Design the shaft that carries the winding key of a small clockwork toy. Positions are in mm along its axis, from the toy's seam plane, positive to the back.

It turns in two plastic bearings of 1.6 bore, at −5.0 to −3.7 and at 4.1 to 5.0. A gear with a 1.6 bore runs free on it from −3.6 to −1.5. A pawl ring (−1.45 to 1.0) and a spring hub (1.0 to 4.0) must turn with it, and so must the key, whose blind bore runs from 12.2 to 19.2. All three have 1.48 bores and are pushed on from the ends. The front end must not stand out past −5.0.

A child's fingers put up to 60 N·mm on the key. Indoor use, a trace of grease. We need 500,000 a year.

Everything on this shaft has nearly the same bore, so it can be one plain diameter: 1.5 mm, which leaves 0.1 mm of play in the bearings. A step would only add work.

The full 60 N·mm gives a shear stress of 16 × 60 / (π × 1.5³) = 91 MPa, which bolt steel 23MnB4 carries easily.

It is cut from wire on the cold-heading line, 24.1 mm long, from −4.9 to 19.2. That keeps the front end 0.1 mm inside the bearing's outer face and fills the key's bore to its floor. A 0.25 mm chamfer at each end leads it into the pressed parts.

Plain wire in a 1.48 mm bore has only 0.02 mm of grip. The seats of key, hub and pawl ring are therefore knurled after cutting, and the bearing lengths stay smooth. The knurls measure about 1.58 mm over their crests: that gives 0.1 mm of grip, and the key's end still passes through the 1.6 mm rear bearing.

The part in CadQuery (millimetres):

```python
"""Arbor, along z from the seam plane. Here +z points to the toy's front, so the brief's positions change sign. The knurls are not drawn."""

import cadquery as cq

LEAD_IN = 0.25
SHAFT_D = 1.5
ARBOR_Y = (-4.9, 19.2)
z0 = -ARBOR_Y[1]
z1 = -ARBOR_Y[0]

result = (
    cq.Workplane("XY", origin=(0, 0, z0))
    .circle(SHAFT_D / 2)
    .extrude(z1 - z0)
    .faces("<Z or >Z")
    .edges()
    .chamfer(LEAD_IN)
)
```
